- Closes a powered exercise glove round the forearm, just behind the wrist. The wearer fastens it with the other hand.
- Forearms: 150 to 180 mm round. The smallest is a flattened oval about 56 x 32.5 mm.
- The middle of its length is sewn to the rear edge of the glove's hand wrap, on the back of the wrist. Both ends stay free, so that it opens for the hand; the inner one ends at the little-finger side. The wrap's rear edge is 11 mm ahead of the datum on the back of the wrist.
- A plastic valve box, 64 x 33 mm, is sewn down over wrap and cuff on the back of the wrist.
- A strip of hook tape, 13 mm wide, 1 mm thick and about 33 mm long, goes on the inside of the outer end.
- Worn on skin or a thin sleeve for up to two hours, with sweat.
- 40,000 a year; it must serve left and right hands.

The range of girths decides the length. The cuff is a plain band, 15 mm wide and 235 mm long when flat, die-cut from 2 mm loop-faced laminate. On the smallest forearm its tail laps the first turn by 70 mm or more. At 180 mm girth, one turn along the middle of the cloth takes 180 + 2π = 186 mm, so 49 mm of lap remains and the whole 33 mm hook tape still finds loops.

The loop face is the cuff itself, so no second patch is needed and the closure can stop at any girth. A width of 15 mm leaves 1 mm beside each edge of the hook tape. The second turn is shaped 3 mm further out, for one cloth and the tape. A band with square ends and no handed features fits both gloves from one die.

The part in CadQuery (millimetres):

```python
"""Cuff, in the shape that it has on the smallest forearm.

The origin is not the datum on the back of the wrist: it lies at the inner end, at the little-finger side, on the outer face and
in the middle of the width. Y runs along the forearm, and Y = 0 lies 3.5 mm ahead of the datum."""

import math
import cadquery as cq

CLOTH = 2
HAND_DEEP = 36.5
CUFF_W = 60
CUFF_FROM = -4
CUFF_TO = 11
CUFF_TAIL = 60
HOOK_T = 1


def on_fold(r, degrees, z):
    """A point on a fold centred on (0, z), at an angle from +X toward -Z."""
    a = math.radians(degrees)
    return r * math.cos(a), z - r * math.sin(a)


CUFF_R, CUFF_RUN, CUFF_LAP = HAND_DEEP / 2 - CLOTH, CUFF_W - HAND_DEEP, CLOTH + HOOK_T

# Inside and outside radii of the first turn, the lap over it and the tail
OUTER_R = CUFF_R + CLOTH
LAP_R = CUFF_R + CUFF_LAP / 2
TAIL_R = CUFF_R + CUFF_LAP
TAIL_OUTER_R = TAIL_R + CLOTH

# Heights of the fold centres
TOP_Z = -OUTER_R
LOW_Z = TOP_Z - CUFF_RUN
LAP_Z = TOP_Z + CUFF_LAP / 2

result = (
    cq.Workplane("XZ")
    # outer face, from the inner end to the tail
    .moveTo(0, 0)
    .threePointArc(on_fold(OUTER_R, -45, TOP_Z), (OUTER_R, TOP_Z))
    .lineTo(OUTER_R, LOW_Z)
    .threePointArc((0, LOW_Z - OUTER_R), (-OUTER_R, LOW_Z))
    .lineTo(-OUTER_R, LAP_Z)
    .threePointArc((CUFF_LAP / 2, LAP_Z + LAP_R + CLOTH), (TAIL_OUTER_R, LAP_Z))
    .lineTo(TAIL_OUTER_R, LOW_Z)
    .threePointArc(on_fold(TAIL_OUTER_R, CUFF_TAIL / 2, LOW_Z), on_fold(TAIL_OUTER_R, CUFF_TAIL, LOW_Z))
    # inner face, back to the inner end
    .lineTo(*on_fold(TAIL_R, CUFF_TAIL, LOW_Z))
    .threePointArc(on_fold(TAIL_R, CUFF_TAIL / 2, LOW_Z), (TAIL_R, LOW_Z))
    .lineTo(TAIL_R, LAP_Z)
    .threePointArc((CUFF_LAP / 2, LAP_Z + LAP_R), (-CUFF_R, LAP_Z))
    .lineTo(-CUFF_R, LOW_Z)
    .threePointArc((0, LOW_Z - CUFF_R), (CUFF_R, LOW_Z))
    .lineTo(CUFF_R, TOP_Z)
    .threePointArc(on_fold(CUFF_R, -45, TOP_Z), (0, -CLOTH))
    .close()
    .extrude((CUFF_TO - CUFF_FROM) / 2, both=True)
)
```
